At the mouth of an actuator's aluminium tube, a hard-chromed 30 mm rod slides in and out at 15 mm/s for up to a tenth of the time, and this bush guides it. The tube's bore is 45 mm and ends 32 mm from the mouth, at a step 0.5 mm high and the ends of two opposite ribs, 6 mm wide and down to 18 mm radius; a circlip's inner face stands at 11 mm, and a wiper outside it keeps out most of the dust and water. The side load is under 100 N, from the weight of the unit alone, the bush goes in from the mouth, the rod later enters it from the tube's inner end, and 3,000 are needed a year.

The load is small: 100 N over 30 x 21 mm is 0.16 MPa. Acetal carries that without regular oiling, does not mark the chrome and turns cleanly from tube stock. At 3,000 a year a plain turned ring needs no mould.

The bush fills the 21 mm between the ribs' ends and the circlip, so it cannot creep along the tube. Its outside is 45.04 mm, a light press of 0.04 mm. The bore is 30.2 mm: the 0.1 mm a side allows for the press closing the bore and for the plastic swelling with warmth and moisture.

The inner end has 1 mm chamfers on both edges. The outer one leads the bush into the tube, and the bore's leads the rod in. The other end has smaller ones.

CAD program (FreeCAD, mm):

```python
"""Guide bush; z = 0 is its end at the circlip, 11 mm inside the tube's mouth, and z runs inward."""

import math

import FreeCAD as App
import Part
from FreeCAD import Vector

PRESS_FIT = 0.04
ROD_D = 30
MOUTH_D = 45
BUSH_L = 21
BUSH = [(ROD_D + 0.2, 0, 0.8), (MOUTH_D + PRESS_FIT, 0, 0.5), (MOUTH_D + PRESS_FIT, BUSH_L, 1), (ROD_D + 0.2, BUSH_L, 1)]


def chamfered(profile):
    """The corners (diameter, z) of a closed profile, with its chamfers worked in."""
    corners = []
    for before, (d, z, edge), after in zip(profile[-1:] + profile[:-1], profile, profile[1:] + profile[:1]):
        for d_next, z_next, _ in (before, after):
            share = edge / math.hypot((d_next - d) / 2, z_next - z)
            corners.append((d + (d_next - d) * share, z + (z_next - z) * share))
    return corners


def section(profile):
    """The half section of a round piece."""
    points = [Vector(d / 2, 0, z) for d, z in chamfered(profile)]
    return Part.Face(Part.makePolygon(points + points[:1]))


piece = section(BUSH).revolve(Vector(0, 0, 0), Vector(0, 0, 1), 360)

result = piece
Part.show(result)
```
